This part closes the open end of a foot pump's barrel, where the piston rod comes out.

- Barrel: 41.3 mm outside, 37.06 mm bore. Outside it has a groove 0.5 mm deep, from 6 to 8.65 mm behind the end.
- Rod: chromed steel, 19.05 mm, sliding 72 mm a stroke. It leans on the guide with up to 65 N.
- Holds a rubber ring (32 mm outside, 24 mm bore, 6 mm thick) inside the barrel, against the cap. The piston strikes this ring at the end of each upstroke and must not touch anything hard.
- Lets 77 cm³ of air into the barrel in about half a second.
- The next barrel's axis is 48.4 mm away, with the same part on it.
- Goes on over the finished barrel without tools.
- 100,000 a year.

The rod rubs here on every stroke, possibly dry, so I choose acetal, injection moulded. The guide bore is 19.35 mm and, with an inner sleeve, 6.7 mm long. A side load of 65 N over 19 x 6.7 mm is 0.5 MPa.

That sleeve has a second job. It is 24.6 mm across, so the rubber ring's 24 mm bore stretches onto it and stays. It is only 3.5 mm long, which leaves 2.5 mm of rubber standing proud to meet the piston.

Air enters by four 3 mm holes on a 17 mm radius, between the rubber and the barrel's wall. The rubber's edge covers a little of each; the 25 mm² left open pass 77 cm³ in half a second at about 6 m/s.

A skirt 10.3 mm deep goes over the barrel. A sloped bead inside it snaps into the groove, with a hold of 0.4 mm on the radius. The skirt is 44.2 mm across at its widest, so two caps side by side keep 4.2 mm between them.

A closed skirt would not go on without tools. To pass the barrel, one 2.7 mm thick must stretch by 0.4 mm on the radius, or 1.8%. In acetal that is about 50 MPa; over only 6 mm of the skirt's depth it makes 5 kN outward, and the bead's 14° ramp turns about half of that into push. Over 2 kN is work for a press.

So the skirt has a 1.2 mm wall and twelve slits, 1.5 mm wide, from the rim to 0.2 mm past the barrel's seat. The tongues between them go on with about 120 N, by hand. They also let go sooner, so the bead's holding face stands at 60° to the axis, for a hold of some 700 N; at 42° it would be only about 300 N. That hold is still to be tried against the piston's blows.

The part in CadQuery (millimetres):

```python
"""Guide cap."""

import cadquery as cq

BARREL_D = 41.275
GUIDE_D, GUIDE_L, GUIDE_WALL, GUIDE_SLEEVE = 44, 13.5, 3.2, 3.5
BEAD_AT, BEAD_W, BEAD_H, INLETS, INLET_AT, INLET_D = 6, 2.65, 0.5, 4, 17, 3
ROD_D = 19.05
SLITS, SLIT_W = 12, 1.5

r, rod, rim = BARREL_D / 2 + 0.1, ROD_D / 2 + 0.15, GUIDE_WALL - GUIDE_L

cap = (
    cq.Workplane("XZ")
    .polyline([
        (rod, -GUIDE_SLEEVE), (rod + 2.6, -GUIDE_SLEEVE), (rod + 2.7, 0), (r, 0),
        (r + 0.08, -BEAD_AT + 0.05), (r - BEAD_H, -BEAD_AT - 0.28),  # holding face, 60 degrees to the axis
        (r + 0.1, -BEAD_AT - BEAD_W), (r + 0.2, rim), (GUIDE_D / 2 + 0.1, rim),
        (GUIDE_D / 2 - 0.15, GUIDE_WALL), (rod + 0.1, GUIDE_WALL),
    ])
    .close()
    .revolve(360, (0, 0, 0), (0, 1, 0))
)

# round the sleeve's root, the barrel's seat and the outer top edge
for edge_r, radius in ((rod + 2.7, 0.5), (r, 0.8), (GUIDE_D / 2 - 0.15, 1.2)):
    cap = cap.edges("%CIRCLE").filter(lambda e: abs(e.radius() - edge_r) < 1e-3).fillet(radius)

# slit the skirt, to just past the barrel's seat, into tongues that spring over the barrel by hand
slits = (
    cq.Workplane("XY", origin=(0, 0, rim))
    .polarArray(GUIDE_D / 2, 0, 360, SLITS)
    .rect(5, SLIT_W)
    .extrude(0.2 - rim)
)
cap = cap.cut(slits)

result = (
    cap.faces(">Z")
    .workplane(origin=(0, 0, GUIDE_WALL))
    .polarArray(INLET_AT, 180 / INLETS, 360, INLETS)
    .hole(INLET_D)
)
```
